Three equal cranks move the table of a flask shaker round a 20 mm orbit at up to 500 rpm. One is driven; two follow and keep the table from spinning.

- Datum: the shaft's axis, at the top face of the upper base bearing.
- Two bearings of 12 mm bore and a spacer fill the 21 mm below the datum. The base reaches 3.5 mm above it.
- The table's bearing, also 12 mm bore and 8 mm wide, lies from 25 to 33 mm up, 10 mm off the axis.
- All inner rings must be held endways.
- The driven crank centres a pulley of 40 mm bore, from 5 to 14 mm up. A counterweight lies on top, with a 16.5 mm hole round the pin and two 5.5 mm holes 21 mm apart, 9 mm beyond the axis from the pin. One idler takes a speed disc with the same holes.
- Unequal throws would bind the cranks.
- Worst load: 288 N on one pin, turning with the crank.
- Make 4,500 a year.

One shape serves all three places, so the throws come from the same set-up. It is turned from C45 bar, first on the shaft's axis and then in jaws offset by 10 mm. Both journals are ground. A sharp corner at the shoulder can't be ground: the wheel leaves a radius, and one above 0.3 mm would keep the bearing off its shoulder. So each journal has an undercut at its shoulder, 2 mm wide and 0.2 mm deep. The lower one sees 288 × 31 / 153 = 58 MPa at the undercut's lower end, still low.

- **Strength:** 288 N acts 33 mm above the middle of the upper base bearing. The 12 mm journal sees 288 × 33 / 170 = 56 MPa, low for C45.
- **Fits:** the load turns with the crank, so it always presses the same side of the journals. They can be 11.99 mm, and the bearings slide on.
- **Clamping:** each journal ends 0.3 mm short of its inner ring. An M5 screw and washer then press on the ring, against a 16 mm shoulder.
- **Disc:** 39.98 mm across and 9 mm high, it centres the pulley. The pin's shoulder reaches 10 + 8 = 18 mm from the axis, so it stands wholly on the disc.
- **Threads:** two M5 in the disc, opposite the pin, take the counterweight or the speed disc.

CAD program (build123d, mm):

```python
"""Eccentric. Its origin lies on the shaft's axis at the underside of the disc, 5 mm above the brief's datum."""

from build123d import *

UP = (0, 0, 1)
DOWN = (0, 0, -1)
HANDS = (-1, 1)
UNDER = (Align.CENTER, Align.CENTER, Align.MAX)
SHEET = 1.5
PLATE = 3
FLOOR = 18
PAN_Z = FLOOR + SHEET
PAN_TOP = PAN_Z + PLATE
THROW = 10
BORE = 12
RACE_WIDE = 8
SHOULDER = 16
JOURNAL = BORE - 0.01
SEAT = 5.5
SPACER = 5
CLIP_SEAT = SEAT + 2 * RACE_WIDE + SPACER
CHEEK, CHEEK_HIGH, CHEEK_Z = 40, 9, 54
CHEEK_HOLES = [(-9, s * 10.5) for s in HANDS]
CARRIER_Z = 82


def at(point, way=UP, x=None):
    """A place whose z axis points along way."""
    return Plane(point, x_dir=x, z_dir=way).location


def holes(places, d, depth=12, sink=None, point=False):
    """Holes from each place inward, countersunk if sink is given."""
    with BuildPart(mode=Mode.PRIVATE) as drill:
        Cylinder(d / 2, depth, align=UNDER)
        if sink:
            Cone(0, sink / 2, sink / 2, align=UNDER)
        if point:
            with Locations((0, 0, -depth)):
                Cone(0, d / 2, 0.3 * d, align=UNDER)
    add([place * drill.part for place in places], mode=Mode.SUBTRACT)


def turned(*steps, bore=0):
    """A round piece about z from its (diameter, z) corners."""
    with BuildPart() as piece:
        with BuildSketch(Plane.XZ):
            Polygon((bore / 2, steps[0][1]), *((d / 2, z) for d, z in steps), (bore / 2, steps[-1][1]), align=None)
        revolve(axis=Axis.Z)
    return piece.part


ECCENTRIC_LOW, ECCENTRIC_TOP = PAN_TOP + SEAT + 0.3 - CHEEK_Z, CARRIER_Z - 0.3 - CHEEK_Z  # short of the inner rings' faces, so that the washers clamp these
ECCENTRIC_SEAT, PIN_SEAT, TAP_DEEP = PAN_TOP + CLIP_SEAT - CHEEK_Z, CARRIER_Z - RACE_WIDE - CHEEK_Z, 12
UNDERCUT, UNDERCUT_WIDE = JOURNAL - 0.4, 2  # where the grinding wheel runs out at each shoulder; drawn without the turning tool's radius

with BuildPart() as shaft:
    add(turned((JOURNAL - 1, ECCENTRIC_LOW), (JOURNAL, ECCENTRIC_LOW + 0.5), (JOURNAL, ECCENTRIC_SEAT - UNDERCUT_WIDE),
               (UNDERCUT, ECCENTRIC_SEAT - UNDERCUT_WIDE), (UNDERCUT, ECCENTRIC_SEAT), (SHOULDER, ECCENTRIC_SEAT), (SHOULDER, 0),
               (CHEEK - 0.02, 0), (CHEEK - 0.02, CHEEK_HIGH)))
    with Locations((THROW, 0)):
        add(turned((SHOULDER, CHEEK_HIGH), (SHOULDER, PIN_SEAT), (UNDERCUT, PIN_SEAT), (UNDERCUT, PIN_SEAT + UNDERCUT_WIDE),
                   (JOURNAL, PIN_SEAT + UNDERCUT_WIDE), (JOURNAL, ECCENTRIC_TOP - 0.5),
                   (JOURNAL - 1, ECCENTRIC_TOP)))
    holes([at((0, 0, ECCENTRIC_LOW), DOWN), at((THROW, 0, ECCENTRIC_TOP))], 5, TAP_DEEP, point=True)
    holes([Pos(*p, CHEEK_HIGH) for p in CHEEK_HOLES], 5, CHEEK_HIGH)

result = shaft.part
```
